This is the right-hand side of a toy's gearbox. It holds two motors and the ends of the shafts.

Datum: the upper crank's axis in the gearbox's mid-plane; x to the left, places as (back, up), in mm.
- Motors: axes (±10, 17.3), 15.1 wide, 20.1 high, 25 long. Their fronts stand on a second plate at x = 4.1. A screw with an 8 mm flange is available.
- 2 mm steel shafts: (0, 0) and (0, -16.2), ending at x = -7.6; (10, 0), ending at -5.6. An idler's 2.4 pivot: (-5.9, -8.1).
- Cranks and followers fill x = ±4.0. At (10, 0) the followers leave room round a pinion, which ends at x = -1.5 and needs a stop there.
- 2.2 tapping screws come through the second plate at (-13, 2), (0, 29.7) and (13, -12.5).
- Torso: a screw at (0, 9.4), seat x = -27; a 2.6 hole at (12, 4.5), face x = -22.9.

Loads: 8 N from the cranks, and up to 13 N forward or back between gearbox and torso. 100,000 a year.

One ABS moulding does all of this: a 1.5 plate with everything standing on it along x, so that it draws from a plain two-part mould.

Three pillars, 4.8 across and 8.2 long, carry the second plate. They set the chamber to x = ±4.1, which leaves the followers 0.1 a side. The shafts press into blind seats of 1.97, so they can't wander out on this side. The idler runs in a 2.6 hole. Round the shaft at (10, 0), a 4.4 boss ends at x = -1.7 and stops the pinion with 0.2 of play.

The motors pass through cut-outs with 0.08 of clearance. They leave 4.9 between them, enough for a 4.6 boss that ends level with their backs at x = -20.9. One flanged screw there holds both, which saves a clamp. The plate's corners at (±19.2, 24) and (±14, 29.6) leave 1.16 of plate between each cut-out and the sloping edge above it. With these corners 1 lower, only 0.48 would be left, too thin to fill and hold reliably.

Two longer bosses meet the torso: a screw boss to x = -27, and one to -22.9 with a 2.5 pin. Even alone, the pin would bear the 13 N at 13/4.9 = 3 MPa of shear, but a free-standing boss would not: 4.2 thick, and 18.8 long to the pin's middle, it bends at its root with 13 × 18.8/7.27 = 34 MPa. ABS yields at about 40, and takes about 15 when the load keeps reversing; shared evenly with the screw boss, it is still 17. So a 1.2 rib joins the two bosses, from the plate to x = -20. It passes the motor by 0.46, and brings the bosses' roots under 10 MPa: it lies 22° off the load, so they take 4.9 × 21.4/16.3 = 6.4 MPa across it and 12 × 21.4/(13 × 12.8) = 1.5 along it, about 8 in all.

The model, in CadQuery:

```python
"""Motor case. x points left, y back and z up; the upper crank's axis lies at y = 0, z = 69."""

from math import cos, radians, sin, tan
import cadquery as cq

X = cq.Vector(1, 0, 0)
DRAFT = 0.6
WALL = 1.5
PLAY = 0.2  # of a running fit
PIN_PRESS = 0.03
PILOT = 1.8
BOSS = 4.6
PIN_D = 2.5  # locating pins
MODULE = 0.5
PINION = 10
WHEEL = 30
SHAFT_D = 2
CENTRES = MODULE * (PINION + WHEEL) / 2
GEAR_X = 1.5
CASE_X = 4.1
COVER_X = 22.9
SHAFT_END = -7.6
TIE, DOWEL, TIE_X = (0, 78.4), (12, 73.5), 27  # where the torso is screwed and pinned to the gearbox


def step(place, angle, distance=CENTRES):
    return place[0] + distance * cos(radians(angle)), place[1] + distance * sin(radians(angle))


CRANK_1 = (0, 69)
IDLER = step(CRANK_1, 234)
CRANK_2 = step(IDLER, 306)
SHAFT_C = step(CRANK_1, 0)
SHAFT_B = step(CRANK_1, 60)
SHAFT_A = step(SHAFT_B, 120)
WALK_MOTOR, TURN_MOTOR = step(SHAFT_A, 0), step(SHAFT_A, 180)
CASE = [(-8, 50), (8, 50), (10.8, 53.9), (16, 53.9), (16, 61), (19.2, 66), (19.2, 93), (14, 98.6), (3, 101.4), (-3, 101.4), (-14, 98.6), (-19.2, 93), (-19.2, 77), (-16, 68), (-11.2, 62), (-11.2, 52.5)]
COVER_SCREWS, PLATE_SCREW = [(-13, 71), (0, 98.7)], (13, 56.5)
MOTOR_D = 20.1
MOTOR_FLATS = 15.1
MOTOR_L = 25


def peg(start, way, d, length, draft=DRAFT):
    """A round boss or pin, d across at its start, that narrows by the draft."""
    if not draft:
        return cq.Solid.makeCylinder(d / 2, length, cq.Vector(start), way)
    return cq.Solid.makeCone(d / 2, d / 2 - length * tan(radians(draft)), length, cq.Vector(start), way)


def pilot(start, way, length):
    return peg(start, way, PILOT, length)


def box(us, vs):
    return [(us[0], vs[0]), (us[1], vs[0]), (us[1], vs[1]), (us[0], vs[1])]


def motor_cutout(place, gap):
    plane = cq.Workplane("YZ", origin=(back, *place))
    flats = plane.rect(MOTOR_FLATS + 2 * gap, 30).extrude(WALL)
    return plane.circle(MOTOR_D / 2 + gap).extrude(WALL).intersect(flats)


back, motor_end = -CASE_X - WALL, CASE_X - MOTOR_L

case = cq.Workplane("YZ", origin=(-CASE_X, 0, 0)).polyline(CASE).close().extrude(-WALL).edges("|X").fillet(1)

for ys, zs in (
    ((-10.9, -9.6), (53, 62)),  # guards beside the cranks
    ((9.2, 10.5), (53, 63)),
    ((10, PLATE_SCREW[0]), (PLATE_SCREW[1] - 2.2, PLATE_SCREW[1] + 2.2)),
):
    case = case.union(
        cq.Workplane("YZ", origin=(-CASE_X, 0, 0)).polyline(box(ys, zs)).close().extrude(2 * CASE_X, taper=DRAFT)
    )

for place in (*COVER_SCREWS, PLATE_SCREW):
    case = case.union(peg((-CASE_X, *place), X, BOSS + 0.2, 2 * CASE_X))
    case = case.cut(pilot((CASE_X, *place), -X, 7.5))
case = case.union(peg((-CASE_X, *SHAFT_C), X, 4.4, CASE_X - GEAR_X - PLAY))

# a rib, 1.2 thick, joins the torso's two bosses
rib = (
    cq.Workplane("ZY", origin=(back, 0, 0))
    .polyline([(TIE[1] + 0.65, TIE[0]), (DOWEL[1] + 0.65, DOWEL[0]), (DOWEL[1] - 0.65, DOWEL[0]), (TIE[1] - 0.65, TIE[0])])
    .close()
    .extrude(20 + back, taper=DRAFT)
)
case = case.union(rib)

for place, end in ((SHAFT_A, motor_end), (TIE, -TIE_X)):
    case = case.union(peg((back, *place), -X, BOSS, back - end))
    case = case.cut(pilot((end, *place), X, 6.4))
    case = case.cut(peg((-CASE_X, *place), -X, 2.2, -end - CASE_X - 7.6))

# a pin with a lead-in at its tip
case = case.union(peg((back, *DOWEL), -X, 4.2, COVER_X + back))
case = case.union(peg((-COVER_X, *DOWEL), -X, PIN_D, 3 - 0.3, 0))
case = case.union(peg((-COVER_X - 3 + 0.3, *DOWEL), -X, PIN_D, 0.3, 45))

for place in (WALK_MOTOR, TURN_MOTOR):
    case = case.cut(motor_cutout(place, 0.08))

for place, end in ((CRANK_1, SHAFT_END), (CRANK_2, SHAFT_END), (SHAFT_C, back)):  # blind seats
    case = case.union(peg((back, *place), -X, 4.1, back - end + 1))
    case = case.cut(peg((end, *place), X, SHAFT_D - PIN_PRESS, 7, 0))
case = case.cut(peg((back, *IDLER), X, PIN_D + 0.1, WALL, 0))

result = case
```
